Under an engraver's rail, one part joins the gantry's four wheel bolts and takes the drive belt's pull. Datum: rail centre, under the arm's middle; x right, y rear, z up.
- M5 bolts at (30, ±30) and (−30, ±34.5). The left pair turns on eccentrics, at a radius of 0.6 mm about (−30, 35.1) and (−30, −33.9), and so shifts 0.6 mm each way in adjustment. Spacers end at z = −11, and the bolt heads clamp from below.
- The belt is 6 wide and 1.3 thick, centred at z = −22.5, with its back at x = −6.7. Both ends are held here, each with a crimp 2.8 × 7.5 across. They are hooked in by hand, must stay put while slack, and pull with 20 N.
- End stops: a bracket wall at x = −20 to −21.5, met at y = −53, and an 8 mm post on the centreline, met at y = 31.
- A motor 42.3 square, centred at (−44, 0), passes through this level.
- Its 2.6 mm lead is tied near (−44, 45).
- Yearly need: 1,500.

One flat part can reach all the bolts and both stops, and only the belt needs a face at right angles. So I laser-cut 1.9 mm DC01, bend one tab down and powder coat it.

The tab's inner face lies at x = −6.7, in line with the belt's back, so the belt reaches it without a kink. Two slits, 1.6 mm wide and open below, let the ends hook in and turn outward. The crimps are too wide to follow. A nib narrows each slit to 1.0 mm just under the belt, so a slack end does not drop out. Beside each slit 5.5 mm of steel remains: 20 × 3.2 / (1.9 × 5.5² / 6) = 7 MPa.

The left bolt holes are 6.5 mm, since the bolts sweep 6.2. But they are drawn round the bolts' middle places, not round the eccentrics' centres: at full shift a bolt also moves 0.6 mm along the rail and stands √(0.6² + 0.6²) = 0.85 mm off the hole's centre, where 0.75 is free. Before the plate is made, both holes must move 0.6 mm to the rear, to (−30, 35.1) and (−30, −33.9). The middle stays narrow to pass the motor. A nose reaches forward to the bracket, and the rear edge meets the post. A slotted lug at the left rear takes the lead's tie.

CAD program (CadQuery, mm):

```python
"""Belt plate. Here x runs to the rear and y to the left; z = 0 is the plate's underside, 12.9 below the rail's centre."""

import math
import cadquery as cq

M5_CLEAR = 5.5
SHEET = 1.9
FIELD_Y = 190
OVERTRAVEL = 2
Y_FRONT = 98
Y_REAR = Y_FRONT + FIELD_Y + 2 * OVERTRAVEL
RAIL_W = 40
RAIL_Z = 84
BEARING_W = 5
SHIM_T = 1
SPACER_D = 8
SPACER_L = 5.5
THROW_HOLE = 6.5
WHEEL_OFF = 10  # axle from the profile's face; the eccentrics press the wheels 0.05 into the slots
STACK = SHIM_T / 2 + BEARING_W + SPACER_L  # middle of a wheel to either plate
WHEEL_X = RAIL_W / 2 + WHEEL_OFF
Y_FIXED = [(WHEEL_X, -30), (WHEEL_X, 30)]
Y_SET = [(-WHEEL_X, -34.5), (-WHEEL_X, 34.5)]  # spread to pass the X motor
CHEEK = STACK + SHEET  # middle of a wheel to this plate's underside
Y_MOTOR_Y = 25
X_MOTOR_X = -44
BELT_PITCH = 2
BELT_W = 6
BELT_BACK = 0.376
PULLEY_TEETH = 20
PITCH_R = PULLEY_TEETH * BELT_PITCH / (2 * math.pi)
Y_BELT_Z = 61.5
Y_IDLER_Y = 327
BELT_OUT = PITCH_R + BELT_BACK
SLIT_X, SLIT_W, SLIT_L = 6.5, 1.6, 6.4  # each belt end turns out through a slit: its outer edge from the plate's middle, its width, and twice its reach above the belt's middle
SLIT_NIB = (0.6, 1.2)
BRACKET_L = 40
BELT_PLATE_LOBE = 9  # under the right wheels
BELT_PLATE_SPINE, BELT_PLATE_EAR, BELT_TAB_W, BELT_TAB_LOW = (-18, 3), 6.5, 24, 6  # the tab ends so far below the belt's middle
TIE_LUG, TIE_Y, TIE_BRIDGE, TIE_SLOT = 18, 45, 3, (3.5, 1.9)  # the X motor's lead is tied under this lug of the belt plate

BEND_Y = BELT_OUT - SHEET  # where the bend begins
BELT_ON_TAB = Y_BELT_Z - (RAIL_Z - CHEEK)  # height of the belt's middle
TAB_END = BELT_ON_TAB - BELT_TAB_LOW


def outline(corners):
    """A flat plate through corners (x, y) or (x, y, radius)."""
    shape = cq.Workplane("XY").polyline([c[:2] for c in corners]).close().extrude(SHEET)
    for x, y, radius in (c for c in corners if len(c) == 3):
        corner = cq.selectors.NearestToPointSelector((x, y, SHEET / 2))
        shape = shape.edges("|Z").edges(corner).fillet(radius)
    return shape


def about_y(half):
    return half + [(-x, *rest) for x, *rest in half[::-1] if x]


def flat_plate():
    (right, left), ear, lobe = BELT_PLATE_SPINE, BELT_PLATE_EAR, BELT_PLATE_LOBE
    fixed, set_ = Y_FIXED[1][1], Y_SET[1][1]
    rear_stop, front_stop = Y_IDLER_Y - SPACER_D / 2 - Y_REAR, Y_MOTOR_Y + BRACKET_L / 2 - Y_FRONT
    half = [
        (fixed - lobe, right, 3),
        (fixed - lobe, -WHEEL_X - lobe, lobe - 1),
        (fixed + lobe, -WHEEL_X - lobe, lobe - 1),
        (fixed + lobe, right),
        (rear_stop, right / 2),
        (rear_stop, SPACER_D),
        (set_ + ear, RAIL_W / 2),
        (set_ + ear, WHEEL_X + ear, 6),
        (set_ - ear, WHEEL_X + ear, 6),
        (set_ - ear, left, 3),
        (BELT_TAB_W / 2, left, 1),
        (BELT_TAB_W / 2, BEND_Y),
    ]
    # nose that meets the motor bracket
    nose = (
        cq.Workplane("XY")
        .box(3 * ear, 8, SHEET, centered=(False, True, False))
        .edges("|Z").fillet(1.5)
        .translate((front_stop, RAIL_W / 2, 0))
    )
    lug = (
        cq.Workplane("XY")
        .box(TIE_LUG, TIE_LUG, SHEET, centered=(True, True, False))
        .edges("|Z").fillet(3)
        .translate((TIE_Y - 3, -X_MOTOR_X - 2, 0))
    )
    tie_slots = (
        cq.Workplane("XY", origin=(TIE_Y, -X_MOTOR_X, 0))
        .rarray(1, TIE_BRIDGE + TIE_SLOT[1], 1, 2)
        .rect(*TIE_SLOT)
        .extrude(SHEET)
    )
    fixed_holes = (
        cq.Workplane("XY")
        .pushPoints([(y, -x) for x, y in Y_FIXED])
        .circle(M5_CLEAR / 2)
        .extrude(SHEET)
    )
    set_holes = (
        cq.Workplane("XY")
        .pushPoints([(y, -x) for x, y in Y_SET])
        .circle(THROW_HOLE / 2)
        .extrude(SHEET)
    )
    return outline(about_y(half)).union(nose).union(lug).cut(tie_slots).cut(fixed_holes).cut(set_holes)


def belt_tab():
    """The tab with its bend, and a strip that runs back into the plate."""
    tab = (
        cq.Workplane("YZ")
        .moveTo(0, 0)
        .lineTo(0, SHEET)
        .lineTo(BEND_Y, SHEET)
        .tangentArcPoint((BELT_OUT + SHEET, -SHEET), relative=False)
        .lineTo(BELT_OUT + SHEET, TAB_END)
        .lineTo(BELT_OUT, TAB_END)
        .lineTo(BELT_OUT, -SHEET)
        .tangentArcPoint((BEND_Y, 0), relative=False)
        .close()
        .extrude(BELT_TAB_W / 2, both=True)
        .faces("<Z").edges("|Y").fillet(2)
    )
    # the belt's crimped ends hook in from below
    slits = (
        cq.Workplane("XZ", origin=(0, BELT_OUT, BELT_ON_TAB + SLIT_L / 2 - BELT_TAB_LOW))
        .rarray(2 * SLIT_X - SLIT_W, 1, 2, 1)
        .rect(SLIT_W, 2 * BELT_TAB_LOW)
        .extrude(-SHEET)
    )
    nibs = (
        cq.Workplane("XZ", origin=(0, BELT_OUT, BELT_ON_TAB - (BELT_W / 2 + BELT_TAB_LOW) / 2))
        .rarray(2 * (SLIT_X - SLIT_NIB[0] + SLIT_NIB[1]), 1, 2, 1)
        .circle(SLIT_NIB[1])
        .extrude(-SHEET)
    )
    return tab.cut(slits).union(nibs)


result = flat_plate().union(belt_tab())
```
